Inside a wind-up toy this piece joins the winding shaft to a mainspring and, one way only, to a drive gear. Along the shaft from the motor's mid-plane (z = 0, mm): the shaft is 1.5 ± 0.025, knurled, with a 2.6 collar from z −0.6 to −0.1. The gear has a recess with its floor at z −1.8 and top at −0.7, round a 3.2 sleeve; eight catches in the recess wall rise from radius 6.2 to 5.85. Seen from +z, this piece must drive the gear clockwise with up to 15 N mm (100 if a child forces it) and slip counterclockwise. A partition with a 6.0 hole lies from z −0.3 to 0.7. The spring, 0.1 thick, lies from z 0.8 to 4.3; its hook bends 120° at radius 0.5 about a point 2.37 from the axis, and its coils need an arbor of 5.6. A boss limits the length at z 3.9. Greased, indoors, 200,000 a year.

Clutch and arbor turn together, so I make them one acetal moulding, which is springy and slides well over the catches.

Two arms, 0.9 thick and 1.0 high, curve out to radius 6.18. Riding over a catch bends them 0.33 mm over roughly 8 mm: 1.5 × 0.9 × 0.33/8² = 0.7 % strain. Two opposite arms share the drive, 15/(2 × 6.2) = 1.2 N each, and leave no side load on the shaft. Forced, they take 8 N each and bow out toward the recess wall, which needs a test.

The 5.6 mm hub passes through the partition with 0.2 mm all round and ends at z 3.8. Its bore is 1.42 mm, at least 0.02 mm tight, and stops on the collar; a 3.6 mm pocket below clears the collar and the gear's sleeve.

An overhanging nose in the hub holds the hook under load. Behind it the surface rises as a snail, so that turning backward lifts the hook out and it can drop in again.

The model, in FreeCAD:

```python
"""Pawl. Two springy arms that ride over the catches while the knob is wound; its hub is the spring's arbor.

The spring's hook lies under an overhanging nose. Turned backward, the snail lifts the hook out, and it drops in again."""

import math
import FreeCAD as App
import Part
from FreeCAD import Vector

shaft_d = 1.5
pawl_bite = 0.08
bead_t = 0.5
lead_in, least_lead, gate_room = 0.3, 0.2, 0.5  # gate_room keeps a gate's scar clear of what runs past it
face, drive_face, drive_web = 1.1, 1.9, 0.8  # the first mesh bears 100 N mm from a knob that is forced backward
gear_gap = 0.2
wheel_gap = 0.5
end_play = 0.1
sleeve_d = 3.2
clearance = 0.4
ratchet_root_r = 6.2
pawl_hub_d = 5.6
pawl_t = 0.9
pawl_h = 1
pawl_root_r = 5.3
spoke_w = 2
pawl_angles = (62, 38, -45)  # of an arm's root at its spoke, the point it flexes about (not used here) and its tip
snail_root, snail_angle = 0.2, 95  # the hook's seat in the pawl's hub, and where its ramp runs out
spring_t, spring_w, spring_bend, spring_gap = 0.1, 3.5, 0.5, 0.02
hook_angle = 120
hook_l = 0.2
case_w = 11
case_wall = 1.1


def polar(r, angle, about=Vector(0, 0, 0)):
    return about + Vector(r * math.cos(math.radians(angle)), r * math.sin(math.radians(angle)), 0)


gear_floor, spring_floor = -case_w / 2 + case_wall, case_w / 2 - case_wall
spring_z = spring_floor - spring_w - 2 * end_play
low_z = gear_floor + gear_gap  # underside of the wheels that lie below the drive gear
mid_z = low_z + face + wheel_gap  # of the drive wheel
gears_top = mid_z + drive_face
pawl_z = mid_z + drive_web + gear_gap
bead_z = gears_top + end_play
arbor_end = spring_floor - end_play - gate_room
coil_r = pawl_hub_d / 2 + spring_gap + spring_t / 2
hook_centre = Vector(coil_r - spring_bend, 0, 0)


def hook_tip(side=0):
    """The inner end of the strip, or of a line so far outside it."""
    return polar(hook_l, hook_angle + 90, polar(spring_bend + side, hook_angle, hook_centre))


def spindle(d, z0, z1, tip=0):
    """A round length on the Z axis, with a lead-in on both ends if tip is given."""
    round_bar = Part.makeCylinder(d / 2, z1 - z0, Vector(0, 0, z0))
    if tip:
        round_bar = round_bar.makeChamfer(tip, [e for e in round_bar.Edges if isinstance(e.Curve, Part.Circle)])
    return round_bar


def bore(d, mouth, end, lead=lead_in):
    """A hole on the Z axis, with a lead-in at its mouth."""
    way = math.copysign(lead, end - mouth)
    points = [Vector(0, 0, mouth), Vector(d / 2 + lead, 0, mouth), Vector(d / 2, 0, mouth + way),
              Vector(d / 2, 0, end), Vector(0, 0, end)]
    profile = Part.Face(Part.makePolygon(points + points[:1]))
    return profile.revolve(Vector(0, 0, 0), Vector(0, 0, 1), 360)


def prism(edges, z, height):
    """A closed outline in XY, raised from z."""
    solid = Part.Face(Part.Wire(edges)).extrude(Vector(0, 0, height))
    return solid.translated(Vector(0, 0, z))


pawl_tip_r = ratchet_root_r - 0.02

root, tip = pawl_angles[0], pawl_angles[2] + 0.3
outer = [(pawl_root_r, root), ((pawl_root_r + pawl_tip_r) / 2 - 0.05, (root + tip) / 2), (pawl_tip_r, tip)]
inside = -spring_t / 2 - 2 * spring_gap

# Arms
back = [polar(r, a) for r, a in outer]
belly = [polar(r - pawl_t, a) for r, a in outer]
arm = prism([
    Part.Arc(*back).toShape(),
    Part.makeLine(back[2], belly[2]),
    Part.Arc(belly[2], belly[1], belly[0]).toShape(),
    Part.makeLine(belly[0], back[0]),
], pawl_z, pawl_h)
other_arm = arm.rotated(Vector(0, 0, 0), Vector(0, 0, 1), 180)

# Spokes, as one slot with round ends
y = spoke_w / 2
end_x = pawl_root_r + 0.05
x = end_x - y
spokes = prism([
    Part.makeLine(Vector(-x, -y, 0), Vector(x, -y, 0)),
    Part.Arc(Vector(x, -y, 0), Vector(end_x, 0, 0), Vector(x, y, 0)).toShape(),
    Part.makeLine(Vector(x, y, 0), Vector(-x, y, 0)),
    Part.Arc(Vector(-x, y, 0), Vector(-end_x, 0, 0), Vector(-x, -y, 0)).toShape(),
], pawl_z, pawl_h).rotated(Vector(0, 0, 0), Vector(0, 0, 1), root)

# Hub
disc = spindle(pawl_hub_d, pawl_z, pawl_z + pawl_h)
hub = spindle(pawl_hub_d, pawl_z, arbor_end, lead_in)
pawl = disc.fuse(hub).removeSplitter()
pawl = pawl.multiFuse([spokes, arm, other_arm]).removeSplitter()

# Seat of the spring's hook, and the snail that lifts it out
nose_r = spring_bend + inside
nose = [polar(nose_r, a, hook_centre) for a in (0, hook_angle / 2, hook_angle)]
seat_end = hook_tip(inside)
throat_centre = polar(snail_root, hook_angle, seat_end)
throat = [seat_end,
          polar(snail_root, 180 + hook_angle / 2, throat_centre),
          polar(snail_root, 180, throat_centre)]

# The snail leaves the throat along +Y, so its centre is level with the throat's end
snail_end = polar(pawl_hub_d / 2 + spring_gap, snail_angle)
run = snail_end - throat[2]
snail_r = run.Length ** 2 / (2 * abs(run.x))
snail_centre = throat[2] - Vector(snail_r, 0, 0)
sweep = math.degrees(math.atan2(snail_end.y - snail_centre.y, snail_end.x - snail_centre.x))
snail = [throat[2], polar(snail_r, sweep / 2, snail_centre), snail_end]

corners = [snail_end, Vector(0, pawl_hub_d, 0), Vector(pawl_hub_d, pawl_hub_d, 0), Vector(pawl_hub_d, 0, 0), nose[0]]
hook_room = prism([
    Part.Arc(*nose).toShape(),
    Part.makeLine(nose[2], seat_end),
    Part.Arc(*throat).toShape(),
    Part.Arc(*snail).toShape(),
] + [Part.makeLine(a, b) for a, b in zip(corners, corners[1:])], spring_z, case_w)

pawl = pawl.cut(hook_room)
pawl = pawl.cut(spindle(sleeve_d + clearance, pawl_z, bead_z + bead_t))
pawl = pawl.cut(bore(shaft_d - pawl_bite, bead_z + bead_t, case_w, least_lead))

result = pawl.removeSplitter()
Part.show(result)
```
